- The moving plate of a spring-applied holding brake: springs push it against a lined disc, and a magnet pulls it back.
- Magnet: poles from radius 30 to 44 and 63 to 78 mm, with 7 mm of iron behind its coil.
- Six springs, 11 mm outside, press on it at radius 70.5 with 1,420 N in all.
- Lining on the other side: 100 to 124 mm across.
- Guides: three round spacers of 9.85 mm at radius 68, 120° apart. They also take its half of the torque, 32 N m.
- Stroke 0.25 mm new, 0.4 mm worn.
- Housing bore around it: 159 mm at least. Hub through the middle: 56 mm.
- 3,000 a year, dry, about 100 °C.

It closes the magnet's circuit, so it is soft S235. The flux crosses it at its narrowest at radius 44. There, 7.8 mm of thickness gives 2 × π × 44 × 7.8 = 2,160 mm², slightly more than the magnet's own 7 mm back, so the plate is not the bottleneck.

A flat ring with three holes is laser-cut. Both faces are then ground, since unevenness would eat into a 0.25 mm stroke.

The outside is 153 mm. The springs reach to radius 76, so they just bear fully on the plate. The bore is 60 mm, like the inner pole's, and clears the hub by 2 mm.

The guide holes are reamed to 10 mm, with 0.15 mm of play, so that the plate slides without jamming. Each takes 32 / 0.068 / 3 = 157 N, and the play lets a braked shaft rock slightly.

The part in CadQuery (millimetres):

```python
"""Brake armature."""

import cadquery as cq

YOKE_BORE = 60
ARMATURE_T = 7.8
PLATE_D = 153
SPACER_R = 68
SPACER_ANGLES = (90, 210, 330)
SPACER_HOLE = 10


armature = (
    cq.Workplane("XY")
    .circle(PLATE_D / 2)
    .circle(YOKE_BORE / 2)
    .extrude(ARMATURE_T)
    .faces(">Z")
    .workplane(origin=(0, 0, ARMATURE_T))
    .polarArray(SPACER_R, SPACER_ANGLES[0], 360, len(SPACER_ANGLES))
    .hole(SPACER_HOLE)  # it slides on the spacers
)

result = armature
```
